- Removable right-hand cheek of a robot's shoulder fork. It carries one end of the upper arm's axis and lets the cable harness up to it.
- Datum: x forward from the turning axis, y left from the middle plane, z up from the foot. Shoulder axis at x 30, z 395.
- Turret: flat face at y -56 with M6 threads at (x, z) = (-82, 236), (-79, 255), (76, 236), (66, 251) and 6 mm pins at (-50, 250), (46, 250). A fixed block, x ±25.5, rises to z 245. Beside it, outward of the flat face, the turret's wall ends at z 227, below the cheek. The outside continues the turret's skin.
- The arm turns at y -61. A hollow axle, 120 mm outside, is pressed in from that side; a motor passes through it.
- Harness enters at x ±28, z 246 to 267. A cover closes the outside at y -90. Under it, an M4 screw at x -45, z 287 holds the lug of the turret's earth wire.
- Load: 3.1 kN fore and aft at the axle.
- Indoors, knocked in transport. 1,000 a year.

The cheek has to be stiff, hollow on its outer side for cables, and shaped to a curved skin. At 1,000 a year I sand-cast it in A356 and mill it from both sides.

Its inner face is at y -63, 2 mm from the moving arm. The web behind the harness pocket is 8 mm thick, with a 120 mm bore for the axle. A rib and two posts in the pocket take a strap over the cables, a third post takes the earth lug, and an arch clears the turret's block by 1 mm.

The screws clamp 6 mm of metal at the foot, with their heads sunk. If friction there failed, the pins would take it all: 3.1 kN × 145 mm / 96 mm = 4.7 kN each from the moment, 4.9 kN with the direct share, or 175 MPa of shear in a 6 mm pin. The pin holes are reamed 6.05 mm, so that scatter in their distance doesn't stop the cheek going on.

The model, in build123d:

```python
"""Turret cheek."""

import math
from functools import cache
from typing import NamedTuple
from build123d import *

CUT, KEEP = Mode.SUBTRACT, Mode.INTERSECT
FRONT = (1, 0, 0)
LEFT = (0, 1, 0)
RIGHT = (0, -1, 0)
UP = (0, 0, 1)
FAR = 700
ALL = (-FAR, FAR)
DRAFT = 1.5
LEAD_IN = 0.5
DOWEL_PLAY = 0.05  # a dowel is pressed into one piece, and the hole in the piece that goes over it is reamed so much wider
PITCH = {2: 0.4, 2.5: 0.45, 3: 0.5, 4: 0.7, 5: 0.8, 6: 1, 8: 1.25, 10: 1.5}
CLEARANCE = {2: 2.4, 2.5: 2.9, 3: 3.4, 4: 4.5, 5: 5.5, 6: 6.6, 8: 9, 10: 12}
CAP_HEAD = {2: (3.8, 1.5), 2.5: (4.5, 2), 3: (5.5, 2.5), 4: (7, 3), 5: (8.5, 4), 6: (10, 5), 8: (13, 6), 10: (16, 8)}  # ISO 4762: head, key
BEARINGS = {"686": (6, 13, 5), "688": (8, 16, 5), "6902": (15, 28, 7), "6002": (15, 32, 9), "6805": (25, 37, 7), "6806": (30, 42, 7),
            "6808": (40, 52, 7), "6820": (100, 125, 13), "6824": (120, 150, 16)}  # bore, outside, width


class Screws(NamedTuple):
    """A set of screws. Its points lie on the tapped face, and its axis points to the heads."""
    points: list
    axis: tuple
    size: float
    length: float
    grip: float
    through: float = 0  # the tapped wall's thickness, where the thread runs right through
    kind: str = "ISO4762"

    @property
    def tap_depth(self):
        return self.through + 2 * PITCH[self.size] if self.through else math.ceil(self.length - self.grip + 1.5 * PITCH[self.size])

    @property
    def drill_depth(self):
        return self.tap_depth + (0 if self.through else 2 * PITCH[self.size])

    @property
    def counterbore(self):
        return math.ceil(CAP_HEAD[self.size][0] + 0.5)


class Dowels(NamedTuple):
    """Dowel pins that stand half in each of two faces."""
    points: list
    axis: tuple
    d: float
    length: float

    @property
    def depth(self):
        return self.length / 2 + 0.5

    def wider(self, play):
        return self._replace(d=self.d + play)


class Seat(NamedTuple):
    """A machined bore with a flat floor. Its axis points out of the mouth."""
    mouth: tuple
    axis: tuple
    d: float
    depth: float


def at_y(y, places):
    return [(x, y, z) for x, z in places]


def facing(point, axis, x_dir=None):
    return Plane(point, x_dir=x_dir or (UP if axis[0] else FRONT), z_dir=axis)


J2_X, J2_Z = 30, 395
ARM_LENGTH = 445
STUB_AXLES = {"J2": ("6824", 120, 113, 9), "J3": ("6820", 98, 90, 7), "J5": ("6806", 29, 25, 6)}  # bearing, seat, bore, seat length
SEAM_Z, SEAM_GAP = 197.5, 1
SHEET = 2
TURRET_Z = SEAM_Z + SEAM_GAP
TURRET_ROWS = ((TURRET_Z, -140, -105, -72, 12, 45, 80, 80.5, 101.5, 110), (238, -141, -104, -72, 12, 39, 76, 85, 104, 112),
               (260, -136, -103, -72, 11, 36, 58, 88, 105, 113), (288, -117, -102, -71, 14, 36, 48, 91, 106, 114),
               (330, -111, -97, -66, 28, 47, 58, 94, 108, 116, 0, 10), (362, -100, -89, -63, 44, 61, 70, 95, 110, 117, 0, 20),
               (J2_Z, -84, -77, -61, 61, 77, 84, 96, 111, 117.5, 0, 30))
SADDLE_Z = 280
TURRET_GAP = (((-140, 251), (-60, SADDLE_Z), (62, SADDLE_Z), (120, 226)), 24, (-63, 63), 12)  # floor line, its bends, walls, corners
GAP_BLEND = 4  # on the inner edges of the cheeks, here and on the upper arm
TURRET_SPLIT_Y, TURRET_SPLIT_Z = -56, 227
SHOULDER_COVER_Y = -90
TURRET_PAD = (J2_Z - 163, 49, 24, (88, 113))  # height, length, width, from and to in y
TURRET_WINDOW = ((-28, 28), (246, 267))
TURRET_CHEEK_SCREWS = Screws(at_y(TURRET_SPLIT_Y, [(-82, 236), (-79, 255), (76, 236), (66, 251)]), RIGHT, 6, 16, 6)
TURRET_DOWELS = Dowels(at_y(TURRET_SPLIT_Y, [(-50, 250), (46, 250)]), RIGHT, 6, 16)
COVER_WALL, COVER_GAP = 2.5, 0.4
SHOULDER_COVER_SCREWS = Screws(at_y(SHOULDER_COVER_Y, [(59, 456), (-53, 376), (64, 322), (-46, 237), (44, 237)]), RIGHT, 4, 10, COVER_WALL)
TURRET_CHEEK_POCKET = [(-36, 250), (36, 250), (56, 262), (54, 330), (20, 420), (-30, 420), (-43, 380), (-60, 345), (-62, 262)]
STRAP_PITCH = 72
STRAP_RIB = 8
STRAP_GAP = 12
TURRET_STRAP = (0, SHOULDER_COVER_Y, 305)
TURRET_EARTH = Screws([(-45, SHOULDER_COVER_Y, 287)], RIGHT, 4, 8, 1)
ARM_ROWS = ((-8, -86, -84, -76, 64, 72, 75, 46, 55, 58), (40, -88, -86, -78, 59, 67, 70, 46, 55, 58), (80, -88, -86, -78, 47, 55, 58, 46, 55, 58),
            (120, -88, -86, -78, 38, 45, 48, 50, 57, 60), (160, -89, -86, -78, 34, 42, 45, 61, 70, 73), (200, -91, -87, -77, 34, 40, 43, 76, 85, 88),
            (240, -88, -84, -74, 35, 41, 44, 85, 93, 96), (300, -83, -79, -70, 39, 45, 49, 87, 96, 101), (370, -78, -74, -66, 50, 57, 61, 88, 97, 103),
            (420, -75, -71, -63, 60, 68, 72, 88, 97, 103), (ARM_LENGTH, -74, -70, -62, 62, 70, 74, 88, 97, 103))
ARM_GAP = (((-115, 196), (13, 340), (48, 150)), 32, (-60, 60), 20)
FORK_SPLIT_Y = -31


def strap_screws(strap):
    return Screws([(strap[0] + side * STRAP_PITCH / 2, *strap[1:]) for side in (-1, 1)], RIGHT, 3, 8, SHEET)


def block(x, y, z, mode=Mode.ADD, r=0, along=Axis.Z):
    """A box between the given limits, its edges along one axis rounded to r."""
    (x0, x1), (y0, y1), (z0, z1) = sorted(x), sorted(y), sorted(z)
    box = Solid.make_box(x1 - x0, y1 - y0, z1 - z0, Plane((x0, y0, z0)))
    add(box.fillet(r, box.edges().filter_by(along)) if r else box, mode=mode)


def turn(profile, plane=Plane.XY, mode=Mode.ADD):
    """Revolves a profile of (radius, height) about the plane's normal."""
    drill([plane.origin], plane.z_dir, profile, mode, plane.x_dir)


def drill(points, axis, profile, mode=CUT, x_dir=None):
    """The same revolved profile at several places."""
    corners = [p for p, q in zip(profile, [*profile[1:], profile[0]]) if math.dist(p, q) > 1e-6]
    with BuildSketch(Plane.XZ, mode=Mode.PRIVATE) as section:
        Polygon(*corners, align=None)
    shape = Solid.revolve(section.sketch.face(), 360, Axis.Z)
    add([facing(p, tuple(axis), x_dir).location * shape for p in points], mode=mode)


def rod(d, z0, z1):
    return [(0, z0), (d / 2, z0), (d / 2, z1), (0, z1)]


def tap(screws):
    core = (screws.size - PITCH[screws.size]) / 2
    profile = [(0, 0), (screws.size / 2, 0), (screws.size / 2, -screws.tap_depth), (core, -screws.tap_depth),
               (core, -screws.drill_depth), (0, -screws.drill_depth - 0.36 * core)]
    drill(screws.points, screws.axis, profile)


def clear(screws, sunk=0):
    """Clearance holes, counterbored for so far above the heads' seat."""
    hole, head = CLEARANCE[screws.size] / 2, screws.counterbore / 2
    top = [(head, screws.grip), (head, screws.grip + sunk)] if sunk else []
    drill(screws.points, screws.axis, [(0, 0), (hole, 0), (hole, screws.grip), *top, (0, screws.grip + sunk)])


def ream(dowels, side, depth=None):
    """H7 holes for the dowels, in the piece on that side of the joint."""
    r, deep = dowels.d / 2, depth or dowels.depth
    drill(dowels.points, dowels.axis, [(x, side * z) for x, z in ((0, 0), (r + 0.3, 0), (r, 0.3), (r, deep), (r - 0.1, deep), (r - 0.1, deep + 1), (0, deep + 1 + 0.36 * r))])


def bore(seat, stock=0, mode=CUT, over=0):
    """A seat with its lead-in; with stock, as it is cored."""
    r = seat.d / 2
    profile = rod(seat.d - 2 * stock, stock - seat.depth, stock + over) if stock else [(0, -seat.depth), (r, -seat.depth), (r, -LEAD_IN), (r + LEAD_IN + 0.1, 0.1), (0, 0.1)]
    turn(profile, facing(seat.mouth, seat.axis), mode)


def across(places, d, y0, y1, mode=Mode.ADD):
    """Round bosses or holes along y, at places (x, z)."""
    drill(at_y(0, places), LEFT, rod(d, *sorted((y0, y1))), mode, (0.6, 0, 0.8))


def pocket(corners, r, y0, y1, mode=Mode.ADD):
    """A prism along y on a rounded outline of (x, z)."""
    with BuildSketch(Plane.XZ.offset(-y0), mode=Mode.PRIVATE) as outline:
        Polygon(*corners, align=None)
        fillet(outline.vertices(), r)
    extrude(outline.sketch, y1 - y0, dir=LEFT, mode=mode)


def places_of(*patterns):
    return [(p[0], p[2]) for pattern in patterns for p in pattern.points]


def bow(a, heading_a, b, heading_b):
    """Control points of the arc-like curve that leaves a and reaches b at these headings."""
    ta, tb = (Vector(1, 0).rotate(Axis.Z, h) for h in (heading_a, heading_b))
    a, b = Vector(*a), Vector(*b)
    corner = a + ta * ((b - a).cross(tb).Z / ta.cross(tb).Z)
    half = math.cos(math.radians(heading_b - heading_a) / 2)
    handle = 4 / 3 * half / (1 + half)
    return [a, a + (corner - a) * handle, b + (corner - b) * handle, b]


def section_of(row):
    """A crowned section with blended corners, drafted both ways from the parting at y = 0."""
    def lean(fall, run):
        return 2 * math.degrees(math.atan2(fall, run))
    _, back, b1, b2, f2, f1, front, *widths, shift, _ = row
    curves = []
    for side in (1, -1):
        v1, v2, v3 = (v + side * shift for v in widths)
        crown = lean(v3 - v2, (f2 - b2) / 2)
        knots = [((front, 0), 90 + DRAFT), ((f1, v1), 90 + lean(front - f1, v1) - DRAFT), ((f2, v2), 180 - crown),
                 ((b2, v2), 180 + crown), ((b1, v1), 270 - lean(b1 - back, v1) + DRAFT), ((back, 0), 270 - DRAFT)]
        curves += [Edge.make_bezier(*[(p.X, side * p.Y) for p in bow(*a, *b)]) for a, b in zip(knots, knots[1:])]
    return Wire(curves)


def eased(rows, count=32):
    """Rows at even steps, on curves that pass through the given ones and never overshoot them."""
    rates = [[(v - u) / (b[0] - a[0]) for u, v in zip(a, b)] for a, b in zip(rows, rows[1:])]
    slopes = [rates[0], *([2 * p * q / (p + q) if p * q > 0 else 0 for p, q in zip(a, b)] for a, b in zip(rates, rates[1:])), rates[-1]]
    even = []
    for i in range(count + 1):
        s = rows[0][0] + (rows[-1][0] - rows[0][0]) * i / count
        k = max(j for j in range(len(rates)) if rows[j][0] <= s + 1e-9)
        h = rows[k + 1][0] - rows[k][0]
        t = (s - rows[k][0]) / h
        even.append([(1 + 2 * t) * (1 - t) ** 2 * a + t * (1 - t) ** 2 * h * p + t * t * (3 - 2 * t) * b + t * t * (t - 1) * h * q
                     for a, b, p, q in zip(rows[k], rows[k + 1], slopes[k], slopes[k + 1])])
    return even


def inset(s, back, b1, b2, f2, f1, front, v1, v2, v3, shift, tilt, wall):
    """A row a wall further in; its corners stay rounded."""
    least, slip = 1.6 * wall, 0.3 * wall
    return (s, back + wall, b1 + wall, max(b2 + slip, b1 + least), min(f2 - slip, f1 - least), f1 - wall, front - wall,
            min(v1 - slip, v2 - least), v2 - wall, v3 - wall, shift, tilt)


@cache
def skin(rows, wall=0, head=None):
    """The solid through a link's rows, or the room a wall inside it. head: the row that is swung half round to close that end."""
    frame = Pos(J2_X, 0, 0) if rows[0] == TURRET_ROWS[0] else Pos() if rows[0] == ARM_ROWS[0] else Rot(0, 90, 0)
    even = eased([inset(*(*row, 0, 0)[:12], wall) for row in rows])
    places = [frame * Pos(0, 0, row[0]) * Rot(0, row[11], 0) for row in even]
    body = Solid.make_loft([place * section_of(row) for place, row in zip(places, even)])
    if head is None:
        return body
    half = Face(section_of(even[head])).split(Plane.YZ)
    return body.fuse(places[head] * Solid.revolve(half, 180, Axis((0, 0, 0), RIGHT if head else LEFT)), glue=True, tol=1e-4)


@cache
def fork_gap(gap, wall=0):
    """The room between a fork's cheeks: a U swept along its floor line."""
    line, bend, (y0, y1), corner = gap
    (x0, z0), (x1, z1) = line[:2]
    with BuildPart() as part:
        with BuildLine(Plane.XZ) as floor:
            FilletPolyline(*line, radius=bend)
        with BuildSketch(Plane((x0, 0, z0), x_dir=LEFT, z_dir=(x1 - x0, 0, z1 - z0))) as u:
            with Locations(((y0 + y1) / 2, -wall)):
                Rectangle(y1 - y0 + 2 * wall, 260 + 2 * wall, align=(Align.CENTER, Align.MIN))
            fillet(u.vertices().group_by(Axis.Y)[0], corner + wall)
        sweep(path=floor.line)
    return part.part


@cache
def turret_blend(y, count=40):
    """What the blend takes off the inner edge of a turret's cheek; it runs out above the saddle."""
    rim = section(skin(TURRET_ROWS, head=-1), Plane.XZ.offset(-y)).split(Plane.XY.offset(SADDLE_Z + TURRET_GAP[3]))
    edge, r = Wire(rim.edges().sort_by(Axis.Z)[1:]), GAP_BLEND
    with BuildPart() as part:
        for k in range(count + 1):
            at, out = edge @ (k / count), (edge % (k / count)).cross(Vector(LEFT))
            out *= math.copysign(1, out.dot(at - Vector(J2_X, y, J2_Z)))
            run_out = r / 2 * (2 * k / count - 1) ** 16
            with BuildSketch(Plane(at + out * run_out, x_dir=out, z_dir=out.cross(Vector(0, y, 0)))):
                with BuildLine():
                    arc = RadiusArc((-r, -0.1), (-0.2, r), -1.05 * r)
                    Polyline(arc @ 1, (r, r), (r, -1), (-r, -1), arc @ 0)
                make_face()
        loft()
    return part.part


def stub_seats(joint):
    """The spot face and the bore that take a stub axle in its cheek"""
    bearing, seat, _, length = STUB_AXLES[joint]
    x, y, z = {"J2": (J2_X, TURRET_GAP[2][0], J2_Z), "J3": (0, ARM_GAP[2][0], ARM_LENGTH), "J5": (0, FORK_SPLIT_Y, 0)}[joint]
    return Seat((x, y, z), LEFT, inner_ring_d(bearing) + 2, 1), Seat((x, y - 1, z), LEFT, seat, length + 1)


def inner_ring_d(bearing):
    d, outside, _ = BEARINGS[bearing]
    return round(d + 0.3 * (outside - d))


def strap_bridge(strap, floor):
    """Leaves a rib with two posts in a cheek's pocket, on which a strap clamps the harness"""
    x, y, z = strap
    block((x - STRAP_PITCH / 2, x + STRAP_PITCH / 2), (y + STRAP_GAP, floor + 3), (z - STRAP_RIB / 2, z + STRAP_RIB / 2), CUT)
    across(places_of(strap_screws(strap)), 11, y - 10, floor + 3, CUT)


def turret_island(grow=0, mode=CUT):
    """The block behind the right accessory pad, which stays with the turret; grown, the arch in the cheek that slides over it."""
    z, length, width, _ = TURRET_PAD
    block((-length / 2 - 1 - grow, length / 2 + 1 + grow), (-FAR / 2, 0), (TURRET_Z, z + width / 2 + 1 + grow), mode, width / 2 + grow, Axis.Y)


def turret_cheek_outside(stock=0):
    with BuildPart() as part:
        add(skin(TURRET_ROWS, head=-1))
        block(ALL, (SHOULDER_COVER_Y - stock, TURRET_SPLIT_Y + stock), (TURRET_SPLIT_Z + COVER_GAP - stock, FAR), KEEP)
    return part.part


def turret_cheek_room(stock=0):
    _, seat = stub_seats("J2")
    floor, out = seat.mouth[1] - seat.depth + 1, SHOULDER_COVER_Y - 5
    with BuildPart() as part:
        pocket(TURRET_CHEEK_POCKET, 8, out, floor + 2)
        across([(J2_X, J2_Z)], seat.d + 4, out, floor)
        strap_bridge(TURRET_STRAP, floor)
        across(places_of(TURRET_EARTH), 11, out, floor + 3, CUT)
        block(TURRET_WINDOW[0], (out + 12, TURRET_SPLIT_Y + 5), (TURRET_Z, TURRET_WINDOW[1][1]), r=8, along=Axis.Y)
        turret_island(1, Mode.ADD)
        across([(J2_X, J2_Z)], seat.d - 2 * stock - 0.5, out, TURRET_SPLIT_Y)
        add(fork_gap(TURRET_GAP))
        add(turret_blend(TURRET_GAP[2][0]))
    return part.part


with BuildPart() as part:
    add(turret_cheek_outside())
    add(turret_cheek_room(), mode=CUT)
    for seat in stub_seats("J2"):
        bore(seat)
    clear(TURRET_CHEEK_SCREWS, 30)
    ream(TURRET_DOWELS.wider(DOWEL_PLAY), 1)
    for screws in (SHOULDER_COVER_SCREWS, strap_screws(TURRET_STRAP), TURRET_EARTH):
        tap(screws)

result = part.part
```
